This block joins a cryopump's valve drive to its cold head, carries exhaust helium out and holds a surge volume. Heights are from the flange face below it.

- Flange: O-ring groove 78.8 to 84.1 mm in diameter; eight M6 bolts on 98 mm, 15° either side of the diagonals.
- Valve stem: 27.9 mm, up to 29 mm high, O-rings at 12 and 25 mm. Exhaust leaves between them at 18.5 mm. Its 60 mm flange stands 0.04 mm proud and must be clamped. A 19 mm valve disc turns above it.
- Return adapter: front, 18.5 mm high, M14 x 1.5, 15 mm long, O-ring 12 x 2, collar 18 mm, seated 53.6 mm from the axis.
- Surge volume: opens onto the stem's flange, where an orifice head 7.5 mm wide and 3 mm high stands 22.5 mm in front of the axis. Taking in 12.3 cm³ at constant temperature may change its pressure by 15%.
- Motor housing: joint at 44.5 mm, bore 86 mm, 2 mm O-ring cord.
- 27.6 bar; 300 a year.

Three helium pressures meet in this block: supply above the stem, return at its side and middle pressure in the surge volume. I turn it to 110 mm across from 6061-T6 bar, and mill the chamber from below.

The chamber is a ring from 36 to 76 mm in diameter. It is 7 mm deep all round, which clears the orifice head, and 30 mm deep except at the front, where a web holds the return passage. That makes about 92 cm³, so at constant temperature 12.3 cm³ changes the pressure by 13%. Its outer wall stops 1.4 mm short of the flange's O-ring groove. Inside it, a narrow land round the bore presses on the stem's flange.

The 28 mm bore has a 30 mm recess at the exhaust height, so gas reaches the 6 mm passage from all round. The recess's upper edge tapers, or it would cut the stem's upper O-ring as that passes.

On top, an 85.9 mm spigot centres the housing. Its groove is 83 mm at the floor and squeezes the 2 mm cord by 25%. A 20 mm spot face gives the adapter's collar a flat seat.

The model, in FreeCAD:

```python
"""Motor base."""

from math import cos, radians, sin, tan

import FreeCAD as App
import Part
from FreeCAD import Vector

HEAD_D = 110
BASE_Z = 360
BASE_H = 44.5
BOLT_PCD = 98
BOLT_HOLE = 6.6
FLAT_Y = 53.6
SPOT_D = 20
RETURN_Z = 378.5
STUB_THREAD = 14
STUB_PITCH = 1.5
STUB_DEPTH = 17.5
STUB_FLOOR = 21
STUB_MOUTH = 15.8
GAS_D = 6
STUB_GLAND = (15, 2.6)
SPIGOT_D = 86
SPIGOT_H = 7
SURGE_R, SURGE_W, SURGE_H, SURGE_LOW, SURGE_WEB = 28, 20, 30, 7, 45
STEM_D = 28
RECESS_LEAD = 1.7
GLAND_W, GLAND_H = 2.65, 1.5  # groove for a cord of 2


def polar(r, angle):
    return Vector(r * cos(radians(angle)), r * sin(radians(angle)), 0)


BOLTS = [polar(BOLT_PCD / 2, corner + side) for corner in (45, 135, 225, 315) for side in (-15, 15)]


def steps(z, *rows):
    """Corners (diameter, z) of a turned outline that starts at z. A row: diameter, z of its end, chamfer at its start, at its end."""
    corners = []
    for d, end, *chamfers in rows:
        first, last = chamfers or (0, 0)
        corners += [(d - 2 * first, z)] * bool(first) + [(d, z + abs(first)), (d, end - abs(last))] + [(d - 2 * last, end)] * bool(last)
        z = end
    return corners


BASE = {"outside": steps(0, (HEAD_D, BASE_H, 0.4, 0.4), (SPIGOT_D - 0.1, BASE_H + SPIGOT_H, 0, 0.5)), "inside": steps(0, (STEM_D, BASE_H + SPIGOT_H, -1, 0)),
        "grooves": [(SPIGOT_D - 2 * GLAND_H, BASE_H + SPIGOT_H / 2, GLAND_W)], "recesses": [(STEM_D + 2, RETURN_Z - BASE_Z, GAS_D + 1)]}


def ring(bore, width, z, height):
    outer = Part.makeCylinder(bore / 2 + width, height, Vector(0, 0, z))
    return outer.cut(Part.makeCylinder(bore / 2, height, Vector(0, 0, z)))


def turned(outside, inside, grooves=(), recesses=()):
    points = [Vector(d / 2, 0, z) for d, z in outside + inside[::-1]]
    profile = Part.Face(Part.makePolygon(points + points[:1]))
    piece = profile.revolve(Vector(0, 0, 0), Vector(0, 0, 1), 360)
    for d, z, width in grooves:
        piece = piece.cut(ring(d, d / 2, z - width / 2, width))
    for d, z, width in recesses:
        piece = piece.cut(Part.makeCylinder(d / 2, width, Vector(0, 0, z - width / 2)))
    return piece


def front_hole(y, z, d, depth):
    """A hole into the front, from y inwards."""
    return Part.makeCylinder(d / 2, depth, Vector(0, -y, z), Vector(0, 1, 0))


def surge_chamber():
    start, end = SURGE_WEB - 90, 270 - SURGE_WEB
    inner, outer = SURGE_R - SURGE_W / 2, SURGE_R + SURGE_W / 2
    start_tip = polar(SURGE_R, start) + polar(SURGE_W / 2, start - 90)
    end_tip = polar(SURGE_R, end) + polar(SURGE_W / 2, end + 90)
    arcs = [
        Part.Arc(polar(outer, start), polar(outer, 90), polar(outer, end)),
        Part.Arc(polar(outer, end), end_tip, polar(inner, end)),
        Part.Arc(polar(inner, end), polar(inner, 90), polar(inner, start)),
        Part.Arc(polar(inner, start), start_tip, polar(outer, start)),
    ]
    slot = Part.Face(Part.Wire([arc.toShape() for arc in arcs]))
    return slot.extrude(Vector(0, 0, SURGE_H))


def helium_port(z):
    port = [front_hole(FLAT_Y, z, d, deep)
            for d, deep in (STUB_GLAND, (STUB_THREAD, STUB_DEPTH), (STUB_THREAD - STUB_PITCH, STUB_FLOOR))]
    # leads the O-ring in
    port.append(Part.makeCone(STUB_MOUTH / 2, 0, STUB_MOUTH / 2 / tan(radians(30)), Vector(0, -FLAT_Y, z), Vector(0, 1, 0)))
    return port


base = turned(**BASE)
cuts = [ring(2 * SURGE_R - SURGE_W, SURGE_W, 0, SURGE_LOW)]
cuts.append(surge_chamber())  # surge chamber; a web is left for the return passage
cuts += [Part.makeCylinder(BOLT_HOLE / 2, BASE_H, place) for place in BOLTS]
cuts.append(front_hole(HEAD_D / 2, RETURN_Z - BASE_Z, SPOT_D, HEAD_D / 2 - FLAT_Y))
cuts += helium_port(RETURN_Z - BASE_Z)
cuts.append(front_hole(FLAT_Y, RETURN_Z - BASE_Z, GAS_D, FLAT_Y))
(d, z, width), = BASE["recesses"]
# leads the stem's upper O-ring out of the recess
cuts.append(Part.makeCone(d / 2, STEM_D / 2, RECESS_LEAD, Vector(0, 0, z + width / 2)))
for tool in cuts:
    base = base.cut(tool)

result = base.removeSplitter()
Part.show(result)
```
